- Takes torque from a gearbox to universal joints at both ends of a cart.
- Datum: the cart's middle, y along the shaft.
- Gearbox: hollow output, bore 25.03 mm with an 8 mm keyway, from y = −153 to −42.9. It must locate the shaft lengthwise.
- Bearing: 2205, bore 25 mm, from y = 132 to 150. Its outer ring floats.
- Joints: bores 25.03 mm with 8 mm keyways, 31.5 mm deep, starting at y = ±160.
- The shaft goes in from the +y side.
- Torque: 200 N m at most, all of which may go to one end.
- 200 a year.

Bright C45 bar of 28.575 mm keeps its bought surface between gearbox and bearing, so only the ends are turned. Both steps go down to 25.01 mm, ground for the bearing and for a close fit in the other bores. The step at y = −42.9 stops against the gearbox, and a circlip beyond its far face holds the shaft the other way. The step at y = 132 stops the bearing.

Torsion at 200 N m is 65 MPa on a full 25 mm section. Taking only the 21 mm left under a keyway gives 110 MPa, which C45 carries.

The keyways are 4 mm deep: one 40 mm long in the gearbox and one 28 mm long in each joint. All lie on the same side, so they are milled in one clamping. The shaft is 382 mm long and ends 0.5 mm short of the bottom of each joint's bore.

The model, in CadQuery:

```python
"""Aisle shaft, drawn along Z: z is the cart's y, from the cart's middle."""

import cadquery as cq

PLATE = 7.94
SHAFT_BAR = 28.575
LEAD = 0.5  # lead-in chamfer of bores and shaft ends
PARTITION_Y = -35
PARTITION_BACK = PARTITION_Y - PLATE
SHAFT = 25
SEAT_FIT = 0.01
JOURNAL = SHAFT + SEAT_FIT  # ground to k5, in rolling bearings
# DIN 6885 keys: width, height, length, depth; depth is the shaft's keyway
DRIVE_KEY = (8, 7, 40, 4)
JOINT_KEY = (8, 7, 28, 4)
CLIP_GROOVE = 23.9  # DIN 471 25 x 1.2
CLIP_SLOT = 1.3
STACK_PLAY = 0.4  # between the gearbox and the circlip
TRAVEL_BOX_Y0 = -153  # the gearbox's far face
AISLE_BEARING_Y = 132  # the gearbox locates the aisle shaft, and this bearing floats
YOKE_BORE_L = 32
INNER_YOKE_Y = 160


def keyseat(key, shaft, *centres):
    """Cutters for keyways of a shaft along Z, on the +X side, centred at the given z."""
    width, _, length, depth = key
    return (
        cq.Workplane("YZ", origin=(shaft / 2 - depth, 0, 0))
        .pushPoints([(0, z) for z in centres])
        .slot2D(length, width, 90)
        .extrude(depth + 1)
    )


AISLE_SHAFT_END = INNER_YOKE_Y + YOKE_BORE_L - 1
AISLE_CLIP = TRAVEL_BOX_Y0 - STACK_PLAY - CLIP_SLOT
JOINT_KEY_Z = INNER_YOKE_Y + YOKE_BORE_L / 2 - 1

journal_r = JOURNAL / 2
groove_r = CLIP_GROOVE / 2
bar_r = SHAFT_BAR / 2

# Half section; outer corners are chamfered, except beside grooves
AISLE_SHAFT = [
    (0, -AISLE_SHAFT_END),
    (journal_r - LEAD, -AISLE_SHAFT_END),
    (journal_r, -AISLE_SHAFT_END + LEAD),
    (journal_r, AISLE_CLIP),
    (groove_r, AISLE_CLIP),
    (groove_r, AISLE_CLIP + CLIP_SLOT),
    (journal_r, AISLE_CLIP + CLIP_SLOT),
    (journal_r, PARTITION_BACK),
    (bar_r - LEAD, PARTITION_BACK),
    (bar_r, PARTITION_BACK + LEAD),
    (bar_r, AISLE_BEARING_Y - LEAD),
    (bar_r - LEAD, AISLE_BEARING_Y),
    (journal_r, AISLE_BEARING_Y),
    (journal_r, AISLE_SHAFT_END - LEAD),
    (journal_r - LEAD, AISLE_SHAFT_END),
    (0, AISLE_SHAFT_END),
]

result = (
    cq.Workplane("XZ")
    .polyline(AISLE_SHAFT)
    .close()
    .revolve(360, (0, 0, 0), (0, 1, 0))
    .cut(keyseat(DRIVE_KEY, SHAFT, PARTITION_BACK - 25))
    .cut(keyseat(JOINT_KEY, SHAFT, -JOINT_KEY_Z, JOINT_KEY_Z))
)
```
